Inside a spark gap's 20 mm steel bore, one insulating part must line up the arc channel and its ignition parts, and keep gas at an estimated 25 MPa away from the live end's insulation. Distances run from the face of the live electrode's head, which bears a hexagonal tip 10 mm across flats and 2.5 mm high: a 12 mm channel liner lies from 3.0 to 13.9 mm, then a 0.5 mm trigger plate 14.5 mm across its corners, a 0.1 mm film 17.6 mm across and the nozzle's 17 mm boss, with the cap's rim at 15.1 mm. A 2 mm thick seal lies on the head, a cup of 17 mm bore ends at 4.2 mm with a 2 mm O-ring above it, and at 9.7 mm a 3.6 mm bush nose comes in from the side and presses a contact on the plate's bent tab, which is 3.4 mm wide, reaches back to 8.0 mm and has its inner face 7.4 mm off the axis; 30,000 a year.

Everything between the electrodes is centred by this one moulding, so its steps follow the stack. PPS-GF40 keeps its shape beside a hot arc chamber and insulates the trigger plate from the casing.

- **Seals:** the 16.9 mm spigot leaves 1.55 mm to the casing, which squeezes the 2 mm O-ring by 22%. Its end stops 1.55 mm from the electrode's head and squeezes the other seal equally. It enters the cup by 2.65 mm.
- **Stack:** the trigger plate's recess is 0.45 mm deep, so the 0.5 mm plate stands proud and the film is truly clamped. A 17.8 mm skirt centres the film and ends 0.3 mm short of the cap, which therefore presses only through the nozzle.
- **Side contact:** a notch 4.3 mm wide clears the bush. Its floor, with 1.3 mm of wall behind it, backs the tab against the contact. The notch stops 0.9 mm before the O-ring's shoulder.

The notch opens toward the nozzle end, so the mould needs no slide.

The part in CadQuery (millimetres):

```python
"""Chamber sleeve. Holds liner, trigger electrode and film. Its spigot enters the insulator between two seals, so no arc gas reaches the line's insulation.
The axis is z, which rises toward the nozzle; the face of the live electrode's head lies at z = -7.2 (TIP_AT)."""

import cadquery as cq

DRAFT = 0.5
BLADE_X = 15.75
BLADE_T = 1.5
LINER_D = 12
LINER_L = 10.9
LINER_PLAY = 0.5
TIP_T = 2.5
STEM_HEAD_T = 2
BOSS_H = 0.6
FILM_D = 17.6
FILM_T = 0.1
TRIGGER_T = 0.5
TRIGGER_TAB_R = 7.4
TRIGGER_TAB = (3.4, 5.9)
BORE_D = 20
CASING_FLOOR = 2.5
INSULATOR_T = 1.5
RING_ROOM = 1.55
GLAND = (-3, -0.5)
STEM_END = BLADE_X - BLADE_T / 2
CASING_END = 1.8 - STEM_END
BORE_END = CASING_END + CASING_FLOOR
CUP_FLOOR = BORE_END + INSULATOR_T
TIP_AT = CUP_FLOOR + STEM_HEAD_T
TRIGGER_AT = TIP_AT + TIP_T + LINER_PLAY + LINER_L
FILM_AT = TRIGGER_AT + TRIGGER_T
NOZZLE_AT = FILM_AT + FILM_T
CAP_RIM = NOZZLE_AT + BOSS_H
BUSH_NOSE = 3.6

SPIGOT_R = BORE_D / 2 - RING_ROOM

bore, r, start, end = LINER_D / 2 + 0.05, BORE_D / 2 - 0.06, TIP_AT + RING_ROOM, CAP_RIM - 0.3
seat, skirt = TRIGGER_TAB_R, FILM_D / 2 + 0.1

sleeve = (
    cq.Workplane("XZ")
    .polyline([(bore, start), (SPIGOT_R - 0.04, start), (SPIGOT_R + 0.02, GLAND[1]), (r - 0.07, GLAND[1]), (r, end), (skirt, end),
               (skirt, FILM_AT - 0.05), (seat, FILM_AT - 0.05), (seat, TRIGGER_AT), (bore + 0.11, TRIGGER_AT)])
    .close()
    .revolve(360, (0, 0, 0), (0, 1, 0))
)

notch = (
    cq.Workplane("XY", origin=((seat - 0.05 + BORE_D) / 2, 0, end))
    .rect(BORE_D - (seat - 0.05), BUSH_NOSE + 0.7)
    .extrude(GLAND[1] + 0.9 - end, taper=DRAFT)
)

tab_slot = (
    cq.Workplane("XZ")
    .polyline([(seat - 0.6, end), (seat - 0.6, TRIGGER_AT), (seat, TRIGGER_AT - 0.6), (seat, end)])
    .close()
    .extrude((TRIGGER_TAB[0] + 0.4) / 2, both=True)
)

result = sleeve.cut(notch).cut(tab_slot)
```
